A guitar strap hooks over this piece at the tail of the body.

- It is fixed in an 8 mm hole in a wooden block 16 mm thick.
- A 2 mm decorative strip covers the block. Its hole is 9 mm and must not show.
- The strap's end is up to 5 mm thick, with a 9 mm eye that a slit lets open wider.
- The strap may pull sideways with 60 N and must not slip off.
- It may stand out at most 25 mm from the strip.
- It is handled daily and knocked when the guitar is stood on end.
- 5,000 a year, black, cheap.

A strap needs a waist to sit in and a head that won't pass the eye. The waist is 7.9 mm thick and 7 long, and the head is 14 across with a 3.5 mm rounded rim for the slit to ride over. The whole stands out 18 mm.

Below the waist a 13 mm flange seats on the strip and hides its 9 mm hole. The shank is 14 long: 2 through the strip and 12 in the block. It is 0.1 under the hole for glue, with a tapered tip to start it.

With the strap against the head, bending where the shank enters the block is 60 x 13 = 780 N mm, or 16 MPa on 7.9 mm. Phenolic moulding compound (bakelite) carries that and is black throughout. It is brittle, so a hard knock is the risk. The mould parts on a plane through the axis, which frees the waist without slides.

CAD program (CadQuery, mm):

```python
"""End button."""

import cadquery as cq

PIN_D = 8
PIN_L = 14
PIN_HEAD_D = 14
PIN_OUT = 18
GLUE = 0.1
HEAD_R = 3.5

shank, head = (PIN_D - GLUE) / 2, PIN_HEAD_D / 2

result = (
    cq.Workplane("XZ")
    .moveTo(0, -PIN_L)
    .lineTo(shank - 0.5, -PIN_L)
    .lineTo(shank, 1 - PIN_L)
    .lineTo(shank, 0)
    .lineTo(head - 0.5, 0)
    .lineTo(head - 0.5, 2)
    .lineTo(shank, 4)
    .lineTo(shank, PIN_OUT - 7)
    .lineTo(head, PIN_OUT - 5)
    .lineTo(head, PIN_OUT - HEAD_R)
    .tangentArcPoint((head - HEAD_R, PIN_OUT), relative=False)
    .lineTo(0, PIN_OUT)
    .close()
    .revolve(360, (0, 0, 0), (0, 1, 0))
)
```
